Housing for a hand-tightened four-jaw lathe chuck, 3,000 a year, wet with coolant. Depths (mm) from the front face, angles anticlockwise from jaw 1.

- Back plate: 160, at depth 65; spigot 130, under 5 high; three M8 bolts on circle 142 at 15°, 135°, 255°, entering 13.
- Jaws, every 90°: 17.96 wide, necked to 10 at depths 4–14, teeth to 21.5; ≤20 kN each.
- Scroll: bore 70, outside 126, depth 18.2–35, thrust forward.
- Pinions, 45° and 225°, depth 42: pilot 12.96 from radius 25.5, gear 28 from 42, journal 29.96 at 65–79, inserted from the rim.
- Their pins: 4.9, M6 at the rear, tip at depth 27, radius 71, 13 anticlockwise.
- Cover: seats at depth 52, flange 126.6, M5 screws on circle 58 at the bolts' angles, entering 11.4.
- Oiler: 10.03 × 12, radius 33.5, 45°. Badge: 18 × 0.8, radius 53.5, 225°.
- 40 mm bar passes through.

One iron casting carries all these seats, so that jaws, scroll and back plate share an axis. GJL-300 is sand cast, then turned, milled and ground.

The cavity is 127 mm across and leaves a 16.5 mm rim for the pinion journals and the M8 threads. A 69.96 mm hub stands inside it and gives the scroll 0.04 mm of play. The hub's 45 mm bore passes the bar.

Each jaw slot is 18 mm wide, with two ribs 10 mm thick that close it to 11 mm. They stop the jaw from lifting and are hardened against wear. The slots run out at both ends, so a cutter can pass straight through.

Each pinion has a 30 mm bore in the rim and a 13 mm bore in the hub, in line. The pilot bore stops at radius 24.5, 2 mm short of the through bore, which keeps chips out.

A 4 mm passage under the oiler breaks out at the hub's surface, where the scroll runs. Dots in the slot floors number the jaws.

CAD program (FreeCAD, mm):

```python
"""Body."""

import FreeCAD as App
import Part
from FreeCAD import Vector
from math import cos, radians, sin

BODY_D, BODY_L, BORE, RIM_CHAMFER, EDGE = 160, 65, 45, 1.5, 0.5
RECESS_D, RECESS_DEPTH, BOLT_CIRCLE = 130, 5, 142  # plain-back mount 160, with 3 x M8
BOLT_D = 8
BOLT_CORE = 6.8
BOLT_THREAD = 16
BOLT_HOLE = 21
CAVITY_D, CAVITY_FLOOR, HUB_D, HUB_END, HUB_LEAD = 127, 18.2, 70, 52, 1
SCREW_CIRCLE = 58
SCREW_D = 5
SCREW_CORE = 4.2
SCREW_THREAD = 13
SCREW_HOLE = 17
REAR_ANGLES = (15, 135, 255)  # bolts and cover screws miss the pinions
SLOT_W, RIB_GAP, RIB_FRONT, RIB_BACK, UNDERCUT_W, SLOT_DEPTH = 18, 11, 4, 14, 20, 22.5
PINION_ANGLES, PINION_DEPTH, JOURNAL_D = (45, 225), 42, 30  # two pinions, opposite each other
PILOT_D, PILOT_FLOOR = 13, 24.5
OILER_ANGLE = 45
OILER_CIRCLE = 67
OILER_D = 10
OILER_L = 12
OILWAY_D, OILWAY_DEPTH = 4, 24  # opens onto the scroll's bore
BADGE_ANGLE = 225
BADGE_CIRCLE = 107
BADGE_T = 0.8
BADGE_SEAT_D = 19
BADGE_SEAT_DEPTH = 1
NUMBERS = (1, 2, 3, 4)
DOT_D = 2
DOT_PITCH = 3
SLOT_DOTS = 72
PLAY = 0.04  # of the running fits
TOE = 42
PIN_STATION = 71
PIN_OFFSET = 13
PIN_HOLE_D = 5
PIN_THREAD_D = 6
PIN_TAPPED = 10
PIN_HOLE_DEPTH = 38
UP, DOWN = Vector(0, 0, 1), Vector(0, 0, -1)


def polar(radius, angle):
    return Vector(radius * cos(radians(angle)), radius * sin(radians(angle)), 0)


BOLTS = [polar(BOLT_CIRCLE / 2, a) for a in REAR_ANGLES]
SCREWS = [polar(SCREW_CIRCLE / 2, a) for a in REAR_ANGLES]
PINS = [App.Rotation(UP, a).multVec(Vector(PIN_STATION, PIN_OFFSET, 0)) for a in PINION_ANGLES]
OILER, BADGE = polar(OILER_CIRCLE / 2, OILER_ANGLE), polar(BADGE_CIRCLE / 2, BADGE_ANGLE)


def turned(*outline):
    """A solid of revolution about z, from its (radius, z) corners."""
    points = [Vector(r, 0, z) for r, z in outline]
    face = Part.Face(Part.makePolygon(points + points[:1]))
    return face.revolve(Vector(0, 0, 0), UP, 360)


def dots(number):
    """Where the dots of a number lie, from the middle of their row."""
    return [DOT_PITCH * (k - (number - 1) / 2) for k in range(number)]


def stepped_hole(at, direction, core_d, depth, wide_d, wide_depth):
    """A hole of the full depth, wider down to wide_depth."""
    wide = Part.makeCylinder(wide_d / 2, wide_depth, at, direction)
    core = Part.makeCylinder(core_d / 2, depth - wide_depth, at + direction * wide_depth, direction)
    return wide.fuse(core)


rim, bore, hub = BODY_D / 2, BORE / 2, (HUB_D - PLAY) / 2
body = turned(
    (bore, -RIM_CHAMFER), (bore + RIM_CHAMFER, 0), (rim - RIM_CHAMFER, 0), (rim, -RIM_CHAMFER),
    (rim, EDGE - BODY_L), (rim - EDGE, -BODY_L), (RECESS_D / 2 + EDGE, -BODY_L), (RECESS_D / 2, EDGE - BODY_L),
    (RECESS_D / 2, RECESS_DEPTH - BODY_L), (CAVITY_D / 2, RECESS_DEPTH - BODY_L), (CAVITY_D / 2, -CAVITY_FLOOR),
    (hub, -CAVITY_FLOOR), (hub, HUB_LEAD - HUB_END), (hub - HUB_LEAD, -HUB_END), (bore, -HUB_END))

for angle in (0, 90):  # jaw slots, with a guide rib on each side
    for width, front, back in ((SLOT_W, 0, RIB_FRONT), (RIB_GAP, RIB_FRONT, RIB_BACK), (UNDERCUT_W, RIB_BACK, SLOT_DEPTH)):
        slot = Part.makeBox(width, 2 * BODY_D, back - front, Vector(-width / 2, -BODY_D, -back))
        body = body.cut(slot.rotated(Vector(0, 0, 0), UP, angle))

for n in NUMBERS:
    for dot in dots(n):
        tip = polar(SLOT_DOTS + dot, 90 * (n - 1)) + DOWN * (SLOT_DEPTH + DOT_D / 2)
        body = body.cut(Part.makeCone(0, DOT_D / 2, DOT_D / 2, tip))

for angle in PINION_ANGLES:
    for d, start in ((JOURNAL_D, TOE), (PILOT_D, PILOT_FLOOR)):
        drill = Part.makeCylinder(d / 2, rim, Vector(start, 0, -PINION_DEPTH), Vector(1, 0, 0))
        body = body.cut(drill.rotated(Vector(0, 0, 0), UP, angle))

body = body.cut(stepped_hole(OILER, DOWN, OILWAY_D, OILWAY_DEPTH, OILER_D, OILER_L))
body = body.cut(Part.makeCone(OILER_D / 2, OILER_D / 2 + EDGE, EDGE, OILER + DOWN * EDGE))
body = body.cut(Part.makeCylinder(BADGE_SEAT_D / 2, BADGE_SEAT_DEPTH, BADGE, DOWN))
body = body.cut(Part.makeCone(BADGE_SEAT_D / 2, BADGE_SEAT_D / 2 + BADGE_T, BADGE_T, BADGE + DOWN * BADGE_T))

for at in BOLTS:
    body = body.cut(stepped_hole(at + DOWN * BODY_L, UP, BOLT_CORE, BOLT_HOLE, BOLT_D, BOLT_THREAD))
for at in PINS:
    body = body.cut(stepped_hole(at + DOWN * BODY_L, UP, PIN_HOLE_D, PIN_HOLE_DEPTH, PIN_THREAD_D, PIN_TAPPED))
for at in SCREWS:
    body = body.cut(stepped_hole(at + DOWN * HUB_END, UP, SCREW_CORE, SCREW_HOLE, SCREW_D, SCREW_THREAD))

result = body
Part.show(result)
```
